The hose pipe of a pool cleaner turns on this washer, which is also the only running seal in the suction line. Heights are from the rim of the fixed housing below. On that rim stands a 51.2 mm pilot topped by a clip of the same diameter, together 4.2 mm high; ports in the clip, out to 44 mm diameter, must stay open to the space round an inner pipe of 27.4 mm. That pipe has lugs 31 mm across, over which the washer is fitted. The turning pipe's end is 38.8 mm outside and 33.3 mm inside, and sits at 12.35 mm. A nut of 51.2 mm bore presses down at 6.85 mm, inside a collar with flats 56.1 mm apart. Suction of 0.3 bar pushes the pipe down with about 35 N. It runs in chlorinated water with no grease. Make 40,000 a year.

With no grease and only pool water between the faces, the material comes first. HDPE slides well wet and resists chlorine. The pipe's end bears on roughly 250 mm², so 35 N gives 0.14 MPa, and at a friction coefficient of 0.15 the pipe turns at about 0.1 N m.

The outer skirt drops over clip and pilot with 0.15 mm of play and seals on the housing's rim, where the nut clamps it. Inside the nut the washer rises as a 2.5 mm thick dome, which leaves a water space above the clip's ports and lifts the running face to 12.35 mm. Its 33.2 mm bore passes the lugs and leaves 2.9 mm round the inner pipe.

A step 5 mm high and 2.2 mm thick surrounds the pipe's end with 0.3 mm of play and acts as its lower radial bearing.

Injection moulding between two plates suits the shape, since everything draws along the axis. Upside down, the washer keeps the nut well off its seat, so the mistake shows.

CAD program (FreeCAD, mm):

```python
"""Thrust washer."""

import math
import FreeCAD as App
import Part
from FreeCAD import Vector

SEAT_STATION = 177
EAR_T = 2
LOCATOR_R = 25.6
LOCATOR_T = 3
LOCATOR_PLAY = 0.15
PILOT_H = 1.2
PORT_R = 19.5
PORT_W = 5
WASHER_R, WASHER_BORE_R, WASHER_T, WASHER_DOME, WASHER_STEP_H, WASHER_STEP_T = 27.7, 16.6, 2.5, 5.5, 5, 2.2
NUT_BORE_R = 25.6
JOURNAL_R = 19.4
RUN_PLAY = 0.3
WASHER_STATION = SEAT_STATION + EAR_T
LOCATOR_STATION = WASHER_STATION + PILOT_H
WASHER_DOME_STATION = LOCATOR_STATION + LOCATOR_T + LOCATOR_PLAY
NUT_STATION = WASHER_DOME_STATION + WASHER_T
OUTER_STATION = NUT_STATION + WASHER_DOME


def half_section(points, origin=0):
    """The face of (radius, station) points, for a revolve about z; a third number rounds that corner. origin is the station of z = 0."""
    corners = [Vector(p[0], 0, p[1] - origin) for p in points]
    starts, ends, arcs = [], [], []
    for i, p in enumerate(points):
        corner, arc = corners[i], None
        start = end = corner
        if len(p) == 3:
            radius = p[2]
            back = (corners[i - 1] - corner).normalize()
            ahead = (corners[(i + 1) % len(corners)] - corner).normalize()
            half = back.getAngle(ahead) / 2
            start = corner + back * (radius / math.tan(half))
            end = corner + ahead * (radius / math.tan(half))
            middle = corner + (back + ahead).normalize() * (radius / math.sin(half) - radius)
            arc = Part.Arc(start, middle, end).toShape()
        starts.append(start)
        ends.append(end)
        arcs.append(arc)
    edges = []
    for i, arc in enumerate(arcs):
        if arc:
            edges.append(arc)
        edges.append(Part.LineSegment(ends[i], starts[(i + 1) % len(starts)]).toShape())
    return Part.Face(Part.Wire(edges))


def make_thrust_washer():
    """Its skirt fits over the locator and the housing's pilot, and seals on the housing's rim. Upside down it stands on its step, and holds the nut 15 mm off its place."""
    bore, top, recess_r = JOURNAL_R + RUN_PLAY, OUTER_STATION + WASHER_STEP_H, LOCATOR_R + LOCATOR_PLAY
    dome_r, step_r = PORT_R + PORT_W / 2 + 0.6, bore + WASHER_STEP_T
    under = [(WASHER_BORE_R + 0.05, OUTER_STATION - WASHER_T), (bore + 0.5, OUTER_STATION - WASHER_T, 1), (dome_r, WASHER_DOME_STATION + 1), (dome_r + 0.1, WASHER_DOME_STATION), (recess_r, WASHER_DOME_STATION)]
    skirt = [(recess_r + 0.05, WASHER_STATION + 0.3), (recess_r + 0.35, WASHER_STATION), (WASHER_R - 0.1, WASHER_STATION), (WASHER_R, NUT_STATION), (NUT_BORE_R - 1, NUT_STATION, 0.6)]
    step = [(step_r + 0.1, OUTER_STATION - 0.5, 2), (step_r, top), (bore + 0.5, top), (bore + 0.05, top - 0.6), (bore, OUTER_STATION, 0.6), (WASHER_BORE_R, OUTER_STATION)]
    return half_section(under + skirt + step, WASHER_STATION).revolve(Vector(0, 0, 0), Vector(0, 0, 1), 360)


result = make_thrust_washer()
Part.show(result)
```
